On top of a robotic mower's electronics room stands a collar, and a plastic control panel closes it. This part seals the two.

- The collar's top is a flat land, 7 mm wide. Its outer edge is a rectangle of 110 × 270 mm with corner radii of 12 mm.
- The panel's flat underside comes to rest 2 mm above the land.
- Eight screws outside the collar pull the panel down. Its floor is only 2.5 mm thick, so the seal may push back with no more than 300 N in all.
- Both faces are moulded and can be uneven by a few tenths of a millimetre.
- Rain and spray reach the joint under an outer shell; the room is to meet IP66.
- The panel is lifted off for repairs.

A thin plastic floor and few screws rule out solid rubber, which would bow the panel between them. Soft closed-cell foam seals at a fraction of the force and follows uneven faces.

The sheet is 3 mm thick and is squeezed to 2 mm, by a third. An error of 0.3 mm in the faces still leaves it squeezed by more than a fifth.

The ring is 6 mm wide and stays 0.5 mm inside both edges of the land, so a small shift in laying it doesn't leave foam hanging over. Its length is about 717 mm, which makes 4300 mm². The foam gives 35 kPa at a quarter's squeeze, or 150 N; at a third it is somewhat more, still within the limit.

It is cut in one piece from sheet on a steel-rule die. The frame wastes its middle, but there is no joint at the corners.

The model, in build123d:

```python
"""Well gasket. Soft closed-cell foam, 35 kPa at a quarter's squeeze, drawn at its free size."""

from math import atan2, cos, radians, tan
from build123d import *

CUT = Mode.SUBTRACT
COLLAR = (55, -208, 62)
COLLAR_R = 12
COLLAR_LAND = 7
GASKET_T = 3


def rect(x0, x1, y0, y1, r=0):
    (x0, x1), (y0, y1) = sorted((x0, x1)), sorted((y0, y1))
    return [(x0, y0, r), (x1, y0, r), (x1, y1, r), (x0, y1, r)]


def outline(corners, grow=0.0, z=0.0):
    """A closed wire round (x, y, radius) corners, counter-clockwise, grown outward."""
    points, arcs = [Vector(c[0], c[1], z) for c in corners], []
    for k, here in enumerate(points):
        a, b = (here - points[k - 1]).normalized(), (points[(k + 1) % len(points)] - here).normalized()
        turn = atan2(a.cross(b).Z, a.dot(b))
        out = Vector(a.Y + b.Y, -a.X - b.X).normalized()
        tip = here + out * (grow / cos(turn / 2))
        r = corners[k][2] if len(corners[k]) > 2 else 0
        r = r and max(r + (grow if turn > 0 else -grow), 0.3)
        leg = r * tan(abs(turn) / 2)
        arcs.append((tip - a * leg, tip + (b - a).normalized() * (r / cos(turn / 2) - r), tip + b * leg))
    edges = []
    for k, (start, middle, end) in enumerate(arcs):
        if (end - start).length > 1e-6:
            edges.append(Edge.make_three_point_arc(start, middle, end))
        edges.append(Edge.make_line(end, arcs[(k + 1) % len(arcs)][0]))
    return Wire(edges)


def block(corners, z0, z1, draft=0.0, grow=0.0):
    """A prism on the corners from z0 to z1; it narrows by the draft."""
    if not draft:
        return Solid.extrude(Face(outline(corners, grow, z0)), (0, 0, z1 - z0))
    return Solid.make_loft([outline(corners, grow, z0), outline(corners, grow - abs(z1 - z0) * tan(radians(draft)), z1)], ruled=True)


def collar_plan():
    w, front, rear = COLLAR
    return rect(-w, w, front, rear, COLLAR_R)


with BuildPart() as gasket:
    add(block(collar_plan(), 0, GASKET_T, grow=-0.5))
    add(block(collar_plan(), 0, GASKET_T, grow=0.5 - COLLAR_LAND), mode=CUT)

result = gasket.part
```
